- Softens the end stop when an electric cylinder runs past its forward switch.
- Datum: the end face of the fixed rod bush, a flat ring from 30.6 to 34.4 mm across.
- The carriage's face, 34.2 mm across less a 0.3 mm chamfer round its edge, comes toward it. At the switching point it stands 5 mm away, and needs at least 2 mm of free overrun from there.
- A 29.95 mm rod runs through the middle; the barrel's bore round it is 35 mm.
- Load: up to 1,130 N if the motor keeps pushing, or 46 kg arriving at 100 mm/s.
- Greasy, 5 to 60 °C. 1,000 a year.

The gap decides the thickness: 5 mm less 2 mm of overrun leaves 3 mm, and I use all of it. The space between rod and barrel decides the rest, a ring of 34 mm with a 30 mm bore.

A plain ring needs no mould. I cut it from polyurethane tube, which stands grease and repeated knocks. It sits on the moving carriage's face, round the rod.

About 172 mm² meets the bush, so a motor pushing with 1,130 N presses it with 6.6 MPa. The moving load brings little energy: ½ × 46 × 0.1² = 0.23 J, besides that of the motor's rotor. It is a stop for overruns, not for a falling load.

CAD program (OpenSCAD, mm):

```openscad
// Front buffer.

$fn = 96;

FRONT_BUFFER_D = 34;
FRONT_BUFFER_T = 3;
ROD = 30;
eps = 0.01;

// A cylinder from z0 to z1.
module round_step(d, z0, z1) {
    translate([0, 0, z0])
        cylinder(d = d, h = z1 - z0);
}

difference() {
    round_step(FRONT_BUFFER_D, 0, FRONT_BUFFER_T);
    round_step(ROD, -eps, FRONT_BUFFER_T + eps);
}
```
